This is the free wheel at the front of a rubber track, and it keeps the track in line. We need 400 a year; our hardening line takes steel only.

Work from the wheel's middle plane. The track's steel guide horns run with their tips on a 159 mm radius. They stand in two rows, and the tips reach from 25 to 52 mm each side. Toward the rubber the gap between the rows narrows to 38 mm, and steel bars cross it 17 mm beyond the tips.

A fixed 45 mm axle passes through. Two bushes, 52 mm across and 30 long, sit between 6 and 36 mm out, and seals 76 mm across between 36 and 46. The standing seal rings start at 46. The hub must hold some 50 ml of oil round the axle.

The load is 50 kN radially and 10 kN sideways at the rim. Mud and grit throughout.

The horns grind on this wheel, so it must be hard. I sand-cast it in 42CrMo4 and harden it to about 370 HB.

Two shoulders of 159 mm radius reach 45 mm out and carry the horn tips. Between them a flange rises to 176 mm, as far as the crossbars. It is 40 mm wide at its foot and 34 near its edge, so it keeps a few millimetres from each row. The mould parts through the flange, and the rims fall away at 2 degrees.

A 10 mm web joins rim and hub, with six 44 mm holes to save weight. A core leaves a room 92 mm across and 12 long between the bush seats, about 57 ml round the axle. Radially the seats carry 50,000 / (2 × 52 × 30) = 16 MPa. A side push of 10 kN at the rim adds 10 × 159 / 42 = 38 kN to one of them, or 24 MPa. They are ground after hardening.

Three pads on one side sit under the risers, and six 6.6 mm holes take hold-down screws for machining.

The part in build123d (millimetres):

```python
"""Idler wheel."""

from math import cos, radians, sin, tan
from build123d import *

HORN_H = 74
CORE_H, CORE_D = 45, 24
BUSH_D = 42
BUSH_L = 30
SEAL_D = 66
SEAL_L = 10
SEAL_GAP = 0.5
IDLER_GROW = 10  # added to BUSH_D and SEAL_D, which are sizes of the track's smaller rollers: 52 and 76 here
TREAD_R, TREAD_HALF = 159, 45
FLANGE_R = TREAD_R + HORN_H - CORE_H - CORE_D / 2
FLANGE_HALF, RIM_IN_R, WEB_HALF = 19, 149, 5
IDLER_HUB_R, IDLER_BOSS_R, IDLER_BOSS_HALF = 47, 60, 18
IDLER_HOLES, IDLER_HOLE_D, IDLER_HOLE_R = 6, 44, 98
IDLER_SEAL_U = 46
OIL_ROOM_D, OIL_ROOM_HALF = 92, IDLER_SEAL_U - SEAL_L - BUSH_L  # cored between the bushes
HOLD_D, HOLD_PCD = 6.6, 2 * IDLER_HOLE_R  # for hold-down screws on the mill
FEED_PADS, FEED_PAD_D, FEED_PAD_PCD, FEED_PAD_TOP = 3, 34, 276, TREAD_HALF + 0.5  # under the risers
CAST_DRAFT = 2
DRIVE_SCREWS = 12


def outline(points, radii=None, plane=Plane.XY):
    """A closed outline; radii: {index of a corner: its radius}."""
    with BuildSketch(plane) as sketch:
        with BuildLine():
            Polyline(*points, close=True)
        make_face()
        for index, radius in (radii or {}).items():
            fillet(vertices().sort_by_distance(points[index])[0], radius)
    return sketch.sketch


def half_section(points, radii=None):
    """An (r, z) outline, to be revolved about z."""
    return outline(points, radii, Plane.XZ)


def both_ends(points, radii=None):
    """An (r, z) outline that is the same above and below z = 0, from its upper half."""
    whole = points + [(r, -z) for r, z in reversed(points) if z]
    radii = radii or {}
    return half_section(whole, radii | {whole.index((points[k][0], -points[k][1])): r for k, r in radii.items()})


def polar(radius, angle):
    return radius * cos(radians(angle)), radius * sin(radians(angle))


def circle_of(diameter, count=DRIVE_SCREWS):
    return [polar(diameter / 2, 360 * k / count) for k in range(count)]


def bush_seats(seal_u, grow=0):
    """The bore of a wheel, with a pocket for a face seal at each end."""
    floor, face, pocket, seat = seal_u - SEAL_L, seal_u - SEAL_GAP, (SEAL_D + grow) / 2, (BUSH_D + grow) / 2
    return both_ends([(0, face), (pocket + 0.5, face), (pocket, face - 0.5), (pocket, floor), (seat + 0.5, floor), (seat, floor - 0.5)])


def idler_section(hub_face):
    """The wheel as cast, parted through its flange."""
    slope = tan(radians(CAST_DRAFT))
    return both_ends([(0, hub_face), (IDLER_HUB_R, hub_face), (IDLER_HUB_R + 2, IDLER_BOSS_HALF + 1), (IDLER_BOSS_R, IDLER_BOSS_HALF),
                      (IDLER_BOSS_R + 4, WEB_HALF), (RIM_IN_R - 3, WEB_HALF), (RIM_IN_R + 2, TREAD_HALF),
                      (TREAD_R - (TREAD_HALF - FLANGE_HALF) * slope, TREAD_HALF), (TREAD_R, FLANGE_HALF + 1),
                      (FLANGE_R - FLANGE_HALF * slope, FLANGE_HALF - 2), (FLANGE_R, 0)],
                     {2: 5, 3: 6, 4: 5, 5: 8, 6: 3, 7: 3, 8: 3, 9: 3})


def idler_casting(hub_face):
    r, pad_r, flare = IDLER_HOLE_D / 2, FEED_PAD_D / 2, 2 * WEB_HALF * tan(radians(2 * CAST_DRAFT))
    with BuildPart() as part:
        revolve(idler_section(hub_face), Axis.Z)
        hole = revolve(both_ends([(0, 2 * WEB_HALF), (r + flare, 2 * WEB_HALF), (r, 0)]), Axis.Z, mode=Mode.PRIVATE)
        with PolarLocations(IDLER_HOLE_R, IDLER_HOLES, start_angle=30):
            add(hole, mode=Mode.SUBTRACT)
        pad = revolve(half_section([(0, 0), (pad_r + 5, 0), (pad_r + 5, WEB_HALF - 0.5), (pad_r, WEB_HALF + 1), (pad_r - 1.5, FEED_PAD_TOP),
                                    (0, FEED_PAD_TOP)], {3: 3}), Axis.Z, mode=Mode.PRIVATE)
        with PolarLocations(FEED_PAD_PCD / 2, FEED_PADS):
            add(pad)
    return part.part


def oil_room():
    r = OIL_ROOM_D / 2
    return both_ends([(0, OIL_ROOM_HALF), (r, OIL_ROOM_HALF)], {1: OIL_ROOM_HALF - 1})


with BuildPart() as part:
    add(idler_casting(IDLER_SEAL_U - SEAL_GAP))
    revolve(oil_room(), Axis.Z, mode=Mode.SUBTRACT)
    revolve(bush_seats(IDLER_SEAL_U, IDLER_GROW), Axis.Z, mode=Mode.SUBTRACT)
    with Locations(circle_of(HOLD_PCD, IDLER_HOLES)):
        Hole(HOLD_D / 2)

result = part.part
```
